Holds a robot joint's motor behind its gear. Datum: the rear face of the gear's flange; depths run back.

- Gear: flange 181 mm, body 158 mm to depth 55. Twenty-four M5 screws on 172 mm clamp this part between flange and housing with 204 kN; the housing's seat is at 3.
- Housing bore: 163 mm.
- Stator: 155 mm, depth 61.5 to 83.5, bonded; coils 149.4 mm, to 88.
- Rotor: turns inside the stator, 115 to 126.8 mm in diameter, to 85.5.
- Shaft bearing: 47 x 7 mm, sliding, with a spring washer behind it to 92.5.
- Brake: seat at 94, three M3 on 82 mm.
- Encoder carrier: seat at 92, ring 108/92 mm, three M3 on 100 mm.
- Four motor leads, up to 4.6 mm, leave rearward at radius 70.
- Torque: 10.5 N m from the motor; the clamped flange also passes the joint's, up to 1,176 N m, from gear to housing. The motor's heat must get out.
- 600 a year.

Gear, stator and bearing must share one axis, so their seats are turned in one piece. I use 6061-T6 bar: it leads heat to the housing, and its 3 mm flange bears the screws' 204 kN at about 54 MPa. Even at a friction of 0.1, that clamp passes 1,750 N m at the screws' 86 mm radius, more than the joint's 1,176.

The outside is 162.9 mm, for the 163 bore. Over the gear's body the wall is 2.4 mm. The stator is bonded into a 155.1 mm bore, against a shoulder that sets its depth.

The back wall starts at 84, but the coils reach 88. A groove 5 mm deep, from 108 to 151.4 mm in diameter, lets them in with 1 mm to spare, clears the rotor by 3.5 mm and leaves 3 mm of wall. Inside it the wall keeps 8 mm under the carrier and 10 mm under the brake, enough for their M3 threads.

The bearing's seat is 47.02 mm, so its ring can slide, and a 1.5 mm lip holds the washer. A 92 mm step centres the carrier. Four 6 mm holes pass the leads.

The model, in FreeCAD:

```python
"""Large motor casing. z = 0 is the housing's mouth; the brief's datum, the rear face of the gear's flange, lies at z = 29, and its depths run toward +z."""

import math

import FreeCAD as App
import Part
from FreeCAD import Vector

PITCH = {3: 0.5, 4: 0.7, 5: 0.8, 6: 1, 8: 1.25, 10: 0.75, 12: 1.75, 16: 2}  # all coarse, but for M10
CLEARANCE = {3: 3.4, 4: 4.5, 5: 5.5, 6: 6.6, 8: 9, 12: 13.5, 16: 17.5}
FIT = 0.05  # play of a pilot, on the diameter: added to the bore round the gear, taken off the step for the carrier
FLOAT = 0.02  # the seat of an outer ring that slides is this much wide
BOND = 0.1  # room for adhesive, on the diameter
LEAD = 0.5  # lead-in chamfer
GAP = 1  # between a housing and the neck that its output turns
POST_ANGLES = (60, 180, 300)
BACK_WALL, BACK_LIP = 10, 1.5
CARRIER_WALL = 8
CARRIER_PILOT = 2

# Strain wave unit
gear_d, gear_pcd, gear_count, gear_screw = 181, 172, 24, 5
gear_body, gear_depth, gear_rise = 158, 55, 30

# Frameless motor
motor_d, motor_stack, motor_length, motor_rim = 155, 22, 31, 2.8
motor_lead = 4.6  # diameter of its leads

carrier_d = 108
casing_wall = 2.5
journal = 35
bearing_d = 47
brake_d = 90
lead_r = 70  # where the motor's leads leave its casing
pilot_play = 0.1  # of the motor casing in its housing
nest = 5  # depth of the groove in the casing's back wall that takes a wide motor's coils

z_seat = gear_rise - GAP
z_ledge = z_seat + math.ceil(casing_wall)
z_coils = z_seat + gear_depth + 2
z_stack = z_coils + (motor_length - motor_stack) / 2
z_back = z_coils + motor_length + 1 - nest + BACK_WALL
pilot_d = gear_body + 2 * casing_wall
post_r = (carrier_d - CARRIER_WALL) / 2


def circle_of(pcd, count, z, start=0):
    """Places on a bolt circle."""
    angles = [math.radians(start + k * 360 / count) for k in range(count)]
    return [Vector(pcd / 2 * math.cos(a), pcd / 2 * math.sin(a), z) for a in angles]


def drill(places, d, depth):
    """Through holes, down from each place."""
    return [Part.makeCylinder(d / 2, depth + 1.2, p - Vector(0, 0, depth + 1)) for p in places]


def tap_blind(places, d, depth):
    """Blind tapped holes: the thread at its full diameter, then the core drill's end."""
    core, drilled = d - PITCH[d], depth + 2 * PITCH[d]
    forms = []
    for p in places:
        thread = Part.makeCylinder(d / 2, depth + 0.2, p - Vector(0, 0, depth))
        forms.append(thread.fuse(Part.makeCylinder(core / 2, drilled, p - Vector(0, 0, drilled))))
    return forms


def broken(points):
    """Corners of an outline; a third number chamfers that corner."""
    out = []
    for before, p, after in zip([points[-1], *points], points, [*points[1:], points[0]]):
        for q in (before, after) if len(p) == 3 else ():
            share = p[2] / math.dist(p[:2], q[:2])
            out.append((p[0] + (q[0] - p[0]) * share, p[1] + (q[1] - p[1]) * share))
        out += [p] if len(p) == 2 else []
    return out


def outline(points):
    corners = [Vector(x, 0, z) for x, z in broken(points)]
    return Part.Face(Part.makePolygon([*corners, corners[0]]))


REAR_TURN = 120  # carrier and board have their x toward the motor's leads, this far from the neck
coil_room = motor_d - 2 * motor_rim + 2


def coil_groove():
    """In a casing's back wall, round the carrier's seat."""
    wall = Vector(0, 0, z_back - BACK_WALL)
    return Part.makeCylinder(coil_room / 2, nest, wall).cut(Part.makeCylinder(carrier_d / 2, nest, wall))


def casing_profile():
    step, shoulder, outer = z_seat + gear_depth + 0.5, z_stack + motor_stack, (pilot_d - pilot_play) / 2
    lip, seat, wall, coils = journal / 2 + 2, (bearing_d + FLOAT) / 2, z_back - BACK_WALL, coil_room / 2
    ledge, pilot = z_back - CARRIER_PILOT, carrier_d / 2 - CARRIER_WALL - FIT / 2
    return [(gear_body / 2 + FIT / 2, z_seat, LEAD), (gear_d / 2, z_seat), (gear_d / 2, z_ledge, LEAD), (outer, z_ledge), (outer, ledge, LEAD),
            (pilot, ledge), (pilot, z_back, 0.3), (lip, z_back), (lip, z_back - BACK_LIP), (seat, z_back - BACK_LIP), (seat, wall, LEAD),
            (coils, wall), (coils, shoulder), (motor_d / 2 + BOND / 2, shoulder), (motor_d / 2 + BOND / 2, step, LEAD), (gear_body / 2 + FIT / 2, step)]


lead_hole = math.ceil(motor_lead + 0.5)


def lead_points():
    """Three phases and the winding's temperature sensor, as the carrier lies."""
    return [Vector(math.sqrt(lead_r**2 - y**2), y, z_back) for y in [(k - 1.5) * (lead_hole + 1.5) for k in range(4)]]


def casing_holes():
    turn = App.Rotation(Vector(0, 0, 1), REAR_TURN)
    return [*drill(circle_of(gear_pcd, gear_count, z_ledge), CLEARANCE[gear_screw], z_ledge - z_seat),
            *tap_blind(circle_of(2 * post_r, 3, z_back - CARRIER_PILOT, POST_ANGLES[0] / 2), 3, 5.8),
            *drill(circle_of(brake_d - 8, 3, z_back), 3, BACK_WALL),
            *drill([turn.multVec(p) for p in lead_points()], lead_hole, BACK_WALL)]


casing = outline(casing_profile()).revolve(Vector(0, 0, 0), Vector(0, 0, 1), 360)
casing = casing.cut(coil_groove())
casing = casing.cut(casing_holes())

result = casing
Part.show(result)
```
